Each of the four rotor motors on a spraying drone needs a fixed core that holds its stator and both shaft bearings and bolts down onto the arm's end, 8,000 a year in all. Heights are from the mounting face on the rotor axis: two 12 x 28 x 8 mm bearings sit at 4 to 12 and 22 to 30 mm with a loose spacer between, the stator (34 mm bore) is bonded on from 10 to 30 mm with windings reaching down to 8 mm outside a 31 mm radius, the spinning bell's underside is at 35.5 mm, and the mount below offers a 27.8 mm centring ring 3.8 mm high, four M4 screws on a 50 mm circle and a 10 mm hole for the phase leads 24.5 mm off axis, midway between two of the screws. The shaft pulls the bearings upward with up to 182 N, the stator's reaction reaches 7 N m, and mist and wash water get in.

The bearings must line up, so both go into one bore cut in a single pass. That makes this a turned part, from 6061-T6 bar.

The 27.98 mm bore is open at the foot and ends in a lip of 24 mm bore, 2 mm thick. Bearings and spacer go in from below, and thrust pushes the stack against the lip: 182 N over 176 mm² of shear area is about 1 MPa. The mount's ring centres itself in the same bore and closes it.

The stator stands on a 37 mm step and is bonded to a 33.94 mm seat, leaving 0.03 mm a side for the compound. At 7 N m the bond sees 0.2 MPa.

The foot is 63 mm across and 6.5 mm thick, which gives the M4 threads their length and stays 1.5 mm below the windings. The top ends at 32 mm, clear of the bell. Anodising keeps out corrosion.

The part in build123d (millimetres):

```python
"""Motor base."""

import math
from build123d import *

PHASE_X, PHASE_HOLE = -24.5, 10  # way of the phase leads
BASE_D, BASE_T, BASE_H, STATOR_SEAT, BASE_PCD = 63, 6.5, 32, 34, 50
BEARING_D = 28
BEARING_W = 8
BEARING_Z = (4, 22)
HOUSING_D = BEARING_D - 0.02
STATOR_Z = 10
CUT = Mode.SUBTRACT


def tan(degrees):
    return math.tan(math.radians(degrees))


def polar(radius, degrees):
    return radius * math.cos(math.radians(degrees)), radius * math.sin(math.radians(degrees))


def bolt_circle(diameter):
    return [polar(diameter / 2, 45 + 90 * k) for k in range(4)]


def corners_of(points):
    """Each corner with the directions in and out of it, and its radius."""
    spots = [Vector(p[0], p[1]) for p in points]
    for k, point in enumerate(points):
        yield spots[k], (spots[k] - spots[k - 1]).normalized(), (spots[(k + 1) % len(spots)] - spots[k]).normalized(), sum(point[2:])


def outline(points, plane=Plane.XY):
    """A sketch through corners (x, y) or (x, y, radius)."""
    ends = []
    with BuildLine() as line:
        for spot, before, after, radius in corners_of(points):
            reach = radius * tan(before.get_angle(after) / 2)
            ends.append((spot - before * reach, spot + after * reach))
            if radius:
                TangentArc(*ends[-1], tangent=before)
        for (_, start), (end, _) in zip(ends, ends[1:] + ends[:1]):
            Line(start, end)
    return plane * Face(line.wire())


def turned(points, plane=Plane.XY, mode=Mode.ADD):
    """A profile of (radius, height) revolved about the plane's normal."""
    section = outline(points, Plane(plane.origin, plane.x_dir, -plane.y_dir))
    return revolve(section, Axis(plane.origin, plane.z_dir), mode=mode)


def bosses(spots, diameter, start, end, angle=0, mode=Mode.ADD, plane=Plane.XY):
    """Round bosses from one height to another, narrowing by the draft angle."""
    height, radius = abs(end - start), diameter / 2
    feet = [Plane(plane.from_local_coords((x, y, start)), plane.x_dir, plane.z_dir * (end - start)) for x, y in spots]
    add([Solid.make_cone(radius, radius - height * tan(angle), height, foot) if angle else Solid.make_cylinder(radius, height, foot) for foot in feet], mode=mode)


def holes(spots, diameter, start, end, angle=0, plane=Plane.XY):
    bosses(spots, diameter, start, end, angle, CUT, plane)


BEARING_TOP, BASE_LIP_D, STATOR_STEP_D, EDGE = BEARING_Z[1] + BEARING_W, 24, 37, 0.4
BASE_SEAT = STATOR_SEAT - 0.06  # room for the retaining compound

seat, bore, rim = BASE_SEAT / 2, HOUSING_D / 2, BASE_D / 2
with BuildPart() as base:
    turned([(bore + EDGE, 0), (rim - EDGE, 0), (rim, EDGE), (rim, BASE_T), (STATOR_STEP_D / 2, BASE_T, EDGE), (STATOR_STEP_D / 2, STATOR_Z), (seat, STATOR_Z, EDGE), (seat, BASE_H - EDGE),
            (seat - EDGE, BASE_H), (BASE_LIP_D / 2, BASE_H), (BASE_LIP_D / 2, BEARING_TOP), (bore, BEARING_TOP), (bore, EDGE)])
    holes(bolt_circle(BASE_PCD), 4, 0, BASE_T)
    holes([(PHASE_X, 0)], PHASE_HOLE, 0, BASE_T)

result = base.part
```
